We need the pressure tube of a motorcycle shock absorber, 1,500 a year. Measure from the face that meets the cylinder head.

- Head: an M48 x 1 spigot, 10 mm of thread, then a 45.9 mm pilot to 20 mm with an O-ring at 16.5.
- Piston: its PTFE band runs in a 46.0 mm bore from 34 to 94 mm.
- Seal carrier: 45.9 mm across, O-ring at 116. A 1.6 mm round-wire clip at 130.5 holds it.
- A cap closes the far end at 138.
- Outside: two M52 x 1.5 rings come on from the far end. They work between 39 and 65 mm and wind back to 30 to free the spring. A sleeve of 51.4 mm bore slides over the last 5 mm.

Oil reaches 80 bar and puts 11.7 kN on the clip. The spring puts 9.7 kN on the rings. Expect salt and grit, -20 to 100 °C.

The bore has to resist a sliding band, and the wall 80 bar with threads cut into both its sides. I turn it from drawn 6061-T6 tube, 52 mm outside. Bore, clip groove and outside thread are cut in one chucking, so they run true. The bore is fine bored to 46.03 mm and hard anodised to 46.00 against wear.

The M52 thread runs from 23 to 98 mm, which covers the rings' work and their way back. Beyond it the outside drops to 50.2 mm, so that the rings pass and the sleeve clears by 0.6 mm a side. The thread's 49.9 mm relief leaves the thinnest pressurised wall, 1.93 mm: 8 x 46 / 3.87 = 95 MPa, against 240 at yield.

The clip groove is round and 0.8 mm deep, which leaves 1.3 mm of wall. The clip's load pulls there with 11,700 / 200 = 59 MPa, before the clip's own spreading force. Cones near both ends lead the O-rings in.

The model, in FreeCAD:

```python
"""Cylinder tube. The face that meets the cylinder head is at z = 51, and the far end points to +Z."""

import FreeCAD as App
import Part
from FreeCAD import Vector

TUBE_THREAD = (52, 1.5)
HEAD_THREAD = (48, 1)
BORE = 46
TUBE_BORE = BORE + 0.03  # under 30 um of hard anodising; fine bored in place of honed
CLIP_WIRE, CLIP_GROOVE_R = 1.6, 0.9  # round groove to DIN 7993
TUBE_D = 52
PLAIN_D = 50.2
SEAM_Z = 51
BAND_Z = 69
THREAD_Z0 = 74
THREAD_Z1 = 149
TUBE_TOP = 189
SPIGOT_L = 20
SPIGOT_THREAD_L = 10
CLIP_Z = 181.5


def turn(*points):
    """Revolves an outline of (diameter, z) about Z."""
    outline = [Vector(d / 2, 0, z) for d, z in points]
    face = Part.Face(Part.makePolygon(outline + outline[:1]))
    return face.revolve(Vector(0, 0, 0), Vector(0, 0, 1), 360)


def relief(thread):
    """The diameter of the run-out groove of an outside thread."""
    return thread[0] - 1.4 * thread[1]


def socket(z, way):
    """The mouth of a tube that takes a spigot, with a lead-in for its O-ring."""
    d, pitch = HEAD_THREAD
    rows = [(0, 0), (d + 0.6, 0), (d, 0.3), (d, SPIGOT_THREAD_L), (d + 0.2, SPIGOT_THREAD_L), (d + 0.2, 12), (d - pitch, 12),
            (BORE, 14), (BORE, SPIGOT_L + 1), (0, SPIGOT_L + 1)]
    return turn(*[(d, z + way * h) for d, h in rows])


def clip_groove(z):
    return Part.makeTorus((BORE + CLIP_WIRE) / 2 - CLIP_GROOVE_R, CLIP_GROOVE_R, Vector(0, 0, z))


waist = relief(TUBE_THREAD)
tube = turn(
    (TUBE_BORE, SEAM_Z),
    (TUBE_D - 2 * 0.2, SEAM_Z), (TUBE_D, SEAM_Z + 0.2),  # 0.2 chamfer
    (TUBE_D, BAND_Z), (waist, BAND_Z + 1.5), (waist, THREAD_Z0 - 0.5),
    (TUBE_D, THREAD_Z0 + 0.5), (TUBE_D, THREAD_Z1 - 0.9), (PLAIN_D, THREAD_Z1),
    (PLAIN_D, TUBE_TOP - 0.3), (PLAIN_D - 2 * 0.3, TUBE_TOP),  # 0.3 chamfer
    (BORE + 0.8, TUBE_TOP), (TUBE_BORE, TUBE_TOP - 1.2),
)

result = tube.cut(socket(SEAM_Z, 1)).cut(clip_groove(CLIP_Z))
Part.show(result)
```
